This piece forms the front of a 750 W servo motor, bolts it to an 80 mm square machine face and leads the stator's heat, about 65 W, into the machine. From the mounting face, on the shaft axis, it needs a 70 h7 pilot 3 mm forward, four 6.6 mm holes on a 90 mm circle at 45° with room for M6 heads behind, a seat for a 47 × 14 mm bearing from 0 to 14 mm, and M3 threads at 28 mm radius, 45°, for the 63 mm plate that clamps the bearing from the front; the 77 mm square stator core ends at 23.5 mm, with a 70.8 mm insulator ring reaching 7.5 mm forward, four M4 studs at (21.2, 35.4) and its quarter turns, and an M3 earth screw at (−21.2, 35.4). The bearing brings 630 N radially and 197 N axially, resin is moulded over the back, and 50,000 are needed yearly.

The piece must hold a bearing true to the pilot and conduct heat, so I die-cast it in A380 and turn face, pilot, recess and bearing seat in one chucking.

- **Cup:** a square wall rises to 23.5 mm and seats the core's rim, which gives the heat a metal path. Its bore is 71.2 mm at the core and tapers 2.5°, to suit the insulator ring.
- **Bearing:** the seat opens forward and ends on a shoulder with a 40 mm bore. The recess floor lies at 0.2 mm, so the bearing stands proud and the plate clamps it.
- **Ribs:** pockets in the back leave at least 3.8 mm of wall. Four 6 mm ribs between them give the M3 threads their depth.
- **Ears:** 8 mm thick, stepping to 11 mm inside the bolt heads.
- **Studs:** holes are cored from both ends and tapped M4 below the cup.
- **Lobes:** the four without a stud are cored 10 mm deep from the face, to avoid thick metal.

The part in CadQuery (millimetres):

```python
"""Front flange."""

import math
import cadquery as cq

FLANGE, FLANGE_R, EAR_T, FLANGE_T, EAR_ROOT_R = 80, 7.5, 8, 11, 0.9
BOLT_CIRCLE, BOLT_HOLE = 90, 6.6
PILOT_D, PILOT_H = 70, 3
BODY, RELIEF, RELIEF_R = 79.6, 25.7, 5.5
SCREW_FAR, SCREW_NEAR = 35.4, 21.2  # each corner has one stud, in a pinwheel; BRACKET_SCREWS holds their places
DRAFT, FINE_DRAFT, CAST_DRAFT, CORE_DRAFT = 1, 0.6, 1.5, 3
STOCK = 0.5
LEAD_IN = 0.5
PRESS = 0.01
MOULD_PLAY = 0.2
EDGE_BREAK = 0.3  # at the holes in the mounting face
FRONT_BEARING, FRONT_BEARING_Z = (20, 47, 14, 28.6), 0  # 6204, clearance C3, located
FRONT_SEAT_D = FRONT_BEARING[1] - PRESS  # M7
RETAINER_OD = 63
RETAINER_NIP = 0.2
RETAINER_SCREW_R = 28
RECESS_D, RECESS_Z = RETAINER_OD + 2 * MOULD_PLAY, FRONT_BEARING_Z + RETAINER_NIP
FRONT_BOSS_D, FRONT_BOSS_TOP_D, FRONT_BOSS_Z, SHOULDER_D = 56, 49, 15.8, 40
FLANGE_WALL = 4
FLANGE_RIB_T = 6
POCKET_R = 1.5
POCKET_FLOOR_R = 0.8
CUP_DRAFT = 2.5
LOBE_WALL, LOBE_POCKET_H = 2.3, 10  # the four lobes that have no stud are cored out from the face
RETAINER_TAP, EARTH_TAP = (3, 2.5, 5.7, 7), (3, 2.5, 8.3, 9.6)
STUD_HOLE, STUD_HOLE_L, STUD_CORE_D, STUD_CORE_L = 4.3, 11, 3, 8.5  # cored from both ends, and tapped through below the cup
STACK_Z = 23.5
SKIN = 1.3
CORE_CORNER_R = 2
INSULATOR_D = 70.8
STUD_D = 4
EARTH_AT = (-SCREW_NEAR, SCREW_FAR)
QUARTERS = (0, 90, 180, 270)


def tan(degrees):
    return math.tan(math.radians(degrees))


def turned(point, degrees):
    """A point in the plane, turned about the motor axis."""
    c, s = math.cos(math.radians(degrees)), math.sin(math.radians(degrees))
    return point[0] * c - point[1] * s, point[0] * s + point[1] * c


BRACKET_SCREWS = [turned((SCREW_NEAR, SCREW_FAR), a) for a in QUARTERS]
BOLT_HOLES = [turned((BOLT_CIRCLE / 2, 0), a + 45) for a in QUARTERS]
RETAINER_SCREWS = [turned((RETAINER_SCREW_R, 0), a + 45) for a in QUARTERS]


def level(z):
    """A workplane across the motor axis."""
    return cq.Workplane("XY", origin=(0, 0, z))


def revolved(*points):
    """An outline of (radius, z) points, revolved about Z."""
    return cq.Workplane("XZ").polyline(points).close().revolve(360, (0, 0, 0), (0, 1, 0))


def drafted(sketch, z, amount, angle):
    """A sketch extruded along Z, narrowing by the angle as it goes."""
    return level(z).placeSketch(sketch).extrude(amount, taper=angle)


def all_round(part):
    """Four of a part, a quarter turn apart about the motor axis."""
    parts = part
    for a in QUARTERS[1:]:
        parts = parts.union(part.rotate((0, 0, 0), (0, 0, 1), a))
    return parts


def corner_relief():
    """The room for a mounting bolt's head; its walls lean a little, so that the side cores of the resin's mould draw."""
    wall, far, lean = RELIEF, RELIEF + BODY, BODY * tan(FINE_DRAFT)
    corners = [(wall, wall), (far, wall - lean), (far, far), (wall - lean, far)]
    return cq.Sketch().polygon([*corners, corners[0]]).vertices("<XY").fillet(RELIEF_R).reset()


def outline(inset, corner):
    """The square body with a relief at each corner."""
    half, wall = BODY / 2 - inset, RELIEF - inset
    edge = wall - (half - wall) * tan(FINE_DRAFT)
    points = [turned(p, a) for a in QUARTERS for p in ((half, edge), (wall, wall), (edge, half))]
    return (
        cq.Sketch()
        .polygon([*points, points[0]])
        .vertices("not (<X or >X or <Y or >Y)")
        .fillet(RELIEF_R + inset)
        .reset()
        .vertices("<X or >X or <Y or >Y")
        .fillet(corner)
        .reset()
    )


def cup_bore(z):
    """The radius inside the cup, which leads in the front insulator."""
    return INSULATOR_D / 2 + MOULD_PLAY + (z - STACK_Z) * tan(CUP_DRAFT)


def flange_pockets():
    """The pockets between the ribs on the flange's back, which the resin fills."""
    middle = (FLANGE + FLANGE_RIB_T) / 2
    pocket = (
        cq.Sketch()
        .push([(middle, middle)])
        .rect(FLANGE, FLANGE)
        .reset()
        .circle(cup_bore(FLANGE_T) - STOCK, mode="i")
        .circle(FRONT_BOSS_D / 2 + STOCK, mode="s")
        .reset()
        .vertices()
        .fillet(POCKET_R)
        .reset()
    )
    room = drafted(pocket, FLANGE_T, FLANGE_WALL - FLANGE_T, CORE_DRAFT).faces("<Z").edges().fillet(POCKET_FLOOR_R)
    return all_round(room.rotate((0, 0, 0), (0, 0, 1), 45))


def lobe_pockets():
    """The pockets in the mounting face, between the pilot and the rim."""
    length, width = BODY / 2 - LOBE_WALL, RELIEF - LOBE_WALL
    pocket = (
        cq.Sketch()
        .push([(length / 2, width / 2)])
        .rect(length, width)
        .reset()
        .circle(PILOT_D / 2 + LOBE_WALL + STOCK, mode="s")
        .reset()
        .vertices()
        .fillet(POCKET_R)
        .reset()
    )
    room = drafted(pocket, -STOCK, LOBE_POCKET_H + STOCK, CORE_DRAFT).faces(">Z").edges().fillet(POCKET_FLOOR_R)
    return all_round(room)


def flange_back(top):
    """What stands on the flange's back: the cup, up to this height, and the bearing's boss."""
    return (
        drafted(outline(SKIN, CORE_CORNER_R), FLANGE_T, top - FLANGE_T, DRAFT)
        .cut(revolved((0, FLANGE_T), (cup_bore(FLANGE_T), FLANGE_T), (cup_bore(top), top), (0, top)))
        .union(revolved((0, FLANGE_T), (FRONT_BOSS_D / 2, FLANGE_T), (FRONT_BOSS_TOP_D / 2, FRONT_BOSS_Z), (0, FRONT_BOSS_Z)))
    )


def flange_casting():
    """The flange as die-cast, with stock on face, pilot, recess, seat and cup."""
    seat_r, shoulder_z = FRONT_SEAT_D / 2, FRONT_BEARING_Z + FRONT_BEARING[2]
    front, back = -PILOT_H - STOCK, STACK_Z + STOCK
    ear_room = (
        drafted(corner_relief(), FLANGE_T, EAR_T - FLANGE_T, CORE_DRAFT)
        .faces("<Z")
        .edges()
        .filter(lambda e: min(e.Center().x, e.Center().y) < BODY / 2)
        .fillet(EAR_ROOT_R)
    )
    square = cq.Sketch().rect(FLANGE, FLANGE).vertices().fillet(FLANGE_R).reset()
    bore = revolved(
        (0, front), (RECESS_D / 2 - STOCK / 2, front), (RECESS_D / 2 - STOCK, -STOCK), (seat_r - STOCK / 2, -STOCK), (seat_r - 1.5 * STOCK, shoulder_z - STOCK),
        (SHOULDER_D / 2 - STOCK, shoulder_z - STOCK), (SHOULDER_D / 2 - 1.5 * STOCK, FRONT_BOSS_Z), (0, FRONT_BOSS_Z),
    )
    return (
        drafted(square, -STOCK, FLANGE_T + STOCK, DRAFT)
        .cut(all_round(ear_room))
        .union(level(-STOCK).circle(PILOT_D / 2 + STOCK).extrude(-PILOT_H, taper=CORE_DRAFT))
        .union(flange_back(back))
        .cut(flange_pockets())
        .cut(lobe_pockets())
        .cut(bore)
        .cut(level(EAR_T).pushPoints(BOLT_HOLES).circle(BOLT_HOLE / 2 - STOCK / 2).extrude(-EAR_T - STOCK, taper=CAST_DRAFT))
        .cut(level(back).pushPoints(BRACKET_SCREWS).circle(STUD_HOLE / 2 - STOCK / 2).extrude(-STUD_HOLE_L, taper=CAST_DRAFT))
        .cut(level(-STOCK).pushPoints(BRACKET_SCREWS).circle(STUD_CORE_D / 2).extrude(STUD_CORE_L + STOCK, taper=CAST_DRAFT))
    )


def blind_hole(d, depth, point=118):
    """A drilled hole that goes down from z = 0."""
    return revolved((0, 0), (d / 2, 0), (d / 2, -depth), (0, -depth - d / 2 / tan(point / 2)))


def tapped_hole(size):
    """A blind tapped hole, from z = 0 down."""
    thread, drill, thread_depth, drill_depth = size
    return blind_hole(drill, drill_depth).union(level(0).circle(thread / 2).extrude(-thread_depth))


def make_front_flange():
    seat_r, shoulder_z = FRONT_SEAT_D / 2, FRONT_BEARING_Z + FRONT_BEARING[2]
    stud_hole = blind_hole(STUD_HOLE, STUD_HOLE_L).union(level(0).circle(STUD_D / 2).extrude(-STACK_Z))
    # Face, pilot, the retainer's recess and the bearing seat, turned in one chucking
    flange = flange_casting().cut(revolved(
        (0, -2 * PILOT_H), (FLANGE, -2 * PILOT_H), (FLANGE, 0), (PILOT_D / 2, 0), (PILOT_D / 2, LEAD_IN - PILOT_H), (PILOT_D / 2 - LEAD_IN, -PILOT_H),
        (RECESS_D / 2 + LEAD_IN, -PILOT_H), (RECESS_D / 2, LEAD_IN - PILOT_H), (RECESS_D / 2, RECESS_Z), (seat_r + LEAD_IN, RECESS_Z), (seat_r, RECESS_Z + LEAD_IN),
        (seat_r, shoulder_z), (SHOULDER_D / 2, shoulder_z), (SHOULDER_D / 2, STACK_Z), (0, STACK_Z),
    ))
    # The core's seat
    flange = flange.cut(level(STACK_Z).rect(FLANGE, FLANGE).extrude(2 * STOCK))
    flange = flange.cut(level(0).pushPoints(BOLT_HOLES).circle(BOLT_HOLE / 2).extrude(EAR_T))
    for x, y in BRACKET_SCREWS:
        flange = flange.cut(stud_hole.translate((x, y, STACK_Z)))
    flange = flange.cut(tapped_hole(EARTH_TAP).translate((*EARTH_AT, STACK_Z)))
    retainer_hole = tapped_hole(RETAINER_TAP).rotate((0, 0, 0), (1, 0, 0), 180)
    for x, y in RETAINER_SCREWS:
        flange = flange.cut(retainer_hole.translate((x, y, RECESS_Z)))
    # The holes in the mounting face are countersunk
    for places, d in ((BOLT_HOLES, BOLT_HOLE), (BRACKET_SCREWS, STUD_D)):
        countersink = revolved((0, 0), (d / 2 + EDGE_BREAK, 0), (0, d / 2 + EDGE_BREAK))
        for x, y in places:
            flange = flange.cut(countersink.translate((x, y, 0)))
    return flange


result = make_front_flange()
```
